Inside a sealed camera head, four LEDs shine past the lens through a clear window. Please design the insert that covers their circuit board, throws the light forward and keeps its place without help. 1,000 a year.

Zero is the board's front face, at the lens axis; sizes in mm. The window's inner face is at +5.8. Boards and spacers can stack up 0.32 too high, and the window must still close on its seal.

The head's pocket is 46 x 38 with corners of R5.5. The board is 44 x 36, with corners of R5.5 too. The LEDs stand at x ±18, y ±8; each has a base of 2.8 x 3.5 and a dome 2.6 across that ends at +2.4. Screw heads, 4 across and 1.6 high, lie at x ±14, y ±14. A rubber tube, 12 across, surrounds the lens all the way to the window.

There is no load but vibration. The board runs about 35 K above the air.

White ABS scatters light well as moulded, so the insert needs no plating, and it stands the board's warmth.

Height is the tight point. The front ends at 5.4 mm, which leaves 0.4 mm under the window. That is more than the 0.32 mm by which the stack can grow, so the insert never lifts the window off its seal. At the back, four feet 1.8 mm long stand on the board and carry the plate over the 1.6 mm screw heads.

The plate is 45.6 x 36.6 mm. Its short sides and rounded corners locate it with about 0.2 mm of play. The long sides stand 0.7 mm clear, which gives the gate's stub room.

Each LED shines through a cone that opens from 5.2 to 7.8 mm. The middle hole clears the rubber tube, and round it a shallow dish, 35 mm across and 2.1 mm deep, lightens the plate.

CAD program (CadQuery, mm):

```python
"""Reflector. z = 0 is the plate's back, 1.8 in front of the LED board's front face; +z points to the window."""

from math import radians, tan
import cadquery as cq

GATE_ROOM = 0.7  # beside a gate, whose vestige stands up to 0.5 proud
BOARD_T = 1.6
ROOM_W = 46
ROOM_H = 38
ROOM_R = 5.5
LEDGE = 4
CAMERA_POST_L = 10
LAMP_Z = LEDGE + BOARD_T + CAMERA_POST_L
LAMP_W = 44
LAMP_H = 36
LED_PITCH = (36, 16)
REFLECTOR_Z, REFLECTOR_T, DISH_D, DISH_DEPTH, LENS_RING_D, LED_CONE_D = 19, 3.6, 35, 2.1, 19, 9  # it ends 0.4 under the window, so that no stack of boards and standoffs lifts that off its O-ring
SHIELD_D = 12


def lean(height, angle):
    return height * tan(radians(angle))


def grid(width, height):
    return [(i * width / 2, j * height / 2) for j in (-1, 1) for i in (-1, 1)]


def turned(profile, at=(0, 0)):
    """The profile (radius, height), turned about an upright axis."""
    body = cq.Workplane("XZ").polyline(profile).close().revolve(360, (0, 0, 0), (0, 1, 0))
    return body.translate((*at, 0))


def post(diameter, start, end, at=(0, 0), angle=0):
    """A round boss or hole that narrows from start to end by the draft angle."""
    return turned([(0, start), (diameter / 2, start), (diameter / 2 - lean(abs(end - start), angle), end), (0, end)], at)


def make_reflector():
    t, ring, floor = REFLECTOR_T, LENS_RING_D / 2, REFLECTOR_T - DISH_DEPTH
    plate = cq.Sketch().rect(ROOM_W - 0.4, ROOM_H - 0.4).vertices().fillet(ROOM_R).reset()
    reflector = cq.Workplane("XY").placeSketch(plate).extrude(t, taper=2)
    reflector = reflector.intersect(cq.Workplane("XY").rect(ROOM_W, ROOM_H - 2 * GATE_ROOM).extrude(t, taper=2))  # its corners locate it, and its long sides leave the gate room
    reflector = reflector.cut(turned([(ring - 0.6, t), (ring, floor), (DISH_D / 2 - 4, floor), (DISH_D / 2, t)]))
    reflector = reflector.cut(turned([(0, 0), (SHIELD_D / 2 + 0.2, 0), (SHIELD_D / 2 + 0.5, t), (0, t)]))
    for at in grid(*LED_PITCH):
        reflector = reflector.cut(turned([(0, 0), (2.6, 0), (2.7, 0.8), (LED_CONE_D / 2 - 0.6, t), (0, t)], at))
    for at in grid(LAMP_W - 5, LAMP_H - 9):
        reflector = reflector.union(post(3, 0, LAMP_Z + BOARD_T - REFLECTOR_Z, at, 2))  # feet on the LED board
    return reflector


result = make_reflector()
```
